- Small hand-hold for the outside of a 1/14 scale loader; six on each machine, 1,200 a year.
- Each stands on a pair of 1.7 mm holes, 26.9 mm between centres, square to the surface.
- Four pairs are in a cast aluminium cab and are blind, 1.8 mm deep. Two pairs go through 1 mm stainless sheet.
- It should look right at scale: a gloved hand, about 45 mm deep in full size, must seem to fit behind it.
- Keep it within 8 mm of the surface, where it won't catch on things.
- It gets snagged by fingers when the machine is lifted, and it is used outdoors.

A bar with two legs is one piece of wire with two bends, so there is nothing to join. I use 1.5 mm stainless 304 wire, which needs no coating and can be glued into the cab or soldered to the sheet.

The legs are 26.9 mm apart and enter the 1.7 mm holes by 1.5 mm. That stays clear of the bottom of the blind holes and passes right through the sheet, where solder can reach it. The wire's middle stands 4 mm off the surface, so the gap behind it is 3.25 mm, or 45 mm at full size. The outside is at 4.75 mm.

Both bends have a 2.5 mm radius on the centreline, easy for this wire and in keeping with a bent tube at scale. One length for all six places means one bending set-up for the year's 1,200.

The part in OpenSCAD (millimetres):

```openscad
// Grab handle.

$fn = 96;

HANDLE_D = 1.5;
HANDLE_H = 4;
HANDLE_DEPTH = 1.5;  // the ends stand this deep in their holes
BEND_R = 2.5;
eps = 0.01;

CAB_HANDLES = [[[107.8, 134], [117.3, 231]], [[168.5, 133], [175.5, 159]]];  // on each side wall
HANDLE_SPANS = [for (ends = CAB_HANDLES) round(norm(ends[1] - ends[0]) * 10) / 10];

// One end of a grab handle: the leg and its bend.
module handle_end(span) {
    translate([-span / 2, 0, -HANDLE_DEPTH])
        cylinder(d = HANDLE_D, h = HANDLE_DEPTH + HANDLE_H - BEND_R + eps);
    translate([-span / 2 + BEND_R, 0, HANDLE_H - BEND_R])
        rotate([90, 0, 0])
            rotate([0, 0, 90])
                rotate_extrude(angle = 90)
                    translate([BEND_R, 0])
                        circle(d = HANDLE_D);
}

// Grab handle whose ends stand HANDLE_DEPTH deep in their holes.
module handle_wire(span) {
    union() {
        handle_end(span);
        mirror([1, 0, 0])
            handle_end(span);
        translate([0, 0, HANDLE_H])
            rotate([0, 90, 0])
                cylinder(d = HANDLE_D, h = span - 2 * BEND_R + 2 * eps, center = true);
    }
}

span = HANDLE_SPANS[1];

handle_wire(span);
```
